On a knitted sensor glove, a magnet and a reed probe sit either side of a finger joint. Bending the finger parts them and so gives a signal. This part carries the magnet.

- Datum: the centre of the magnet's face toward the probe; lengths run toward the fingertip.
- Magnet: 6 mm in diameter, 3 mm thick, glued in.
- The probe, also 6 mm in diameter, lies on the same axis and ends 5 mm before the datum with the finger straight. Nothing may stand between them.
- The axis runs 8 mm above the back of the finger.
- The gloved finger is 21 mm wide and 18 mm thick, with corners of 8.4 mm radius. The part must not rock or turn on it.
- It is fixed to stretchy knitwear, and sees only light knocks.
- 30,000 a year.

A block on a saddle, moulded in one piece of ABS, puts the magnet at its height and spreads the hold over the finger. ABS doesn't disturb the field.

The saddle is 1.5 mm thick, follows the finger's rounded back and reaches 4.5 mm down its sides, so it can't rock sideways. It is only 8 mm long and so stays on one side of the joint. Four holes of 1.4 mm, 6.6 mm either side of the middle, take the thread; a side core under the saddle makes them.

The block is 9.2 mm wide, which leaves about 1.5 mm of wall round the magnet. The seat is 6.1 mm wide and 3 mm deep and opens toward the probe, so the magnet ends flush and no plastic lies in the gap.

From the other end a round pocket leaves a floor of 1.2 mm behind the magnet, and a flat one hollows the block above the saddle. Both keep the walls thin, so that the moulding doesn't sink.

CAD program (CadQuery, mm):

```python
"""Magnet mount. The origin is the datum; Z runs toward the fingertip, and +Y points down to the finger."""

import math
import cadquery as cq

DRAFT, PIN_DRAFT = 1, 0.6
FOOT_THICK = 1.5
STITCH_HOLE_D, SOLE_MARGIN = 1.4, 2  # the holes' diameter, and their distance from the saddle's ends
KNIT_THICK = 18
KNIT_EDGE = 8.4
PROBE_D = 6
PROBE_HEIGHT = 8
FINGER_WIDE, SADDLE_DROP, SADDLE_HOLE_X = 21, 4.5, 6.6  # each mount's sole follows the finger, and is sewn on through four holes
MAGNET_MOUNT_LONG = 8
MAGNET = (6, 3)


def post(root, end, d, draft=DRAFT):
    """A drafted pin from height root to height end, where it is d across."""
    tall = abs(end - root)
    return cq.Solid.makeCone(
        d / 2 + tall * math.tan(math.radians(draft)), d / 2, tall,
        cq.Vector(0, 0, root), cq.Vector(0, 0, end - root),
    )


def oblong(wide, long, radius):
    """A flat outline with rounded corners."""
    return cq.Sketch().rect(wide, long).vertices().fillet(radius)


long = MAGNET_MOUNT_LONG
bore = MAGNET[0] + 0.1
deep = MAGNET[1]

half, centre = PROBE_D / 2 + 1.6, PROBE_HEIGHT + KNIT_THICK / 2

stem = (
    cq.Workplane("XY", origin=(0, (centre - half) / 2, 0))
    .placeSketch(cq.Sketch().rect(2 * half, centre + half).vertices("<Y").fillet(3))
    .extrude(long, taper=PIN_DRAFT)
)
saddle = (
    cq.Workplane("XY", origin=(0, centre, 0))
    .placeSketch(oblong(FINGER_WIDE + 2 * FOOT_THICK, KNIT_THICK + 2 * FOOT_THICK, KNIT_EDGE + FOOT_THICK))
    .extrude(long, taper=PIN_DRAFT)
)
finger = (
    cq.Workplane("XY", origin=(0, centre, 0))
    .placeSketch(oblong(FINGER_WIDE, KNIT_THICK, KNIT_EDGE))
    .extrude(long + 1, taper=-PIN_DRAFT)
)
beyond = (
    cq.Workplane("XY", origin=(0, PROBE_HEIGHT + SADDLE_DROP + 20, 0))
    .rect(40, 40)
    .extrude(long + 1, taper=-PIN_DRAFT)
)
saddle_holes = (
    cq.Workplane("XZ", origin=(0, PROBE_HEIGHT - FOOT_THICK, 0))
    .pushPoints([(side * SADDLE_HOLE_X, z) for z in (SOLE_MARGIN, long - SOLE_MARGIN) for side in (-1, 1)])
    .circle(STITCH_HOLE_D / 2)
    .extrude(-6)
)
slot = (
    cq.Workplane("XY", origin=(0, half + 0.7, long))
    .rect(2 * half - 3, 1.8)
    .extrude(1.5 - long, taper=PIN_DRAFT)
)

result = (
    stem.union(saddle)
    .cut(finger)
    .cut(beyond)
    .cut(saddle_holes)
    .cut(cq.Workplane(obj=post(0, deep, bore, PIN_DRAFT)))
    .cut(slot)
    .cut(cq.Workplane(obj=post(long, deep + 1.2, PROBE_D - 0.4)))
)
```
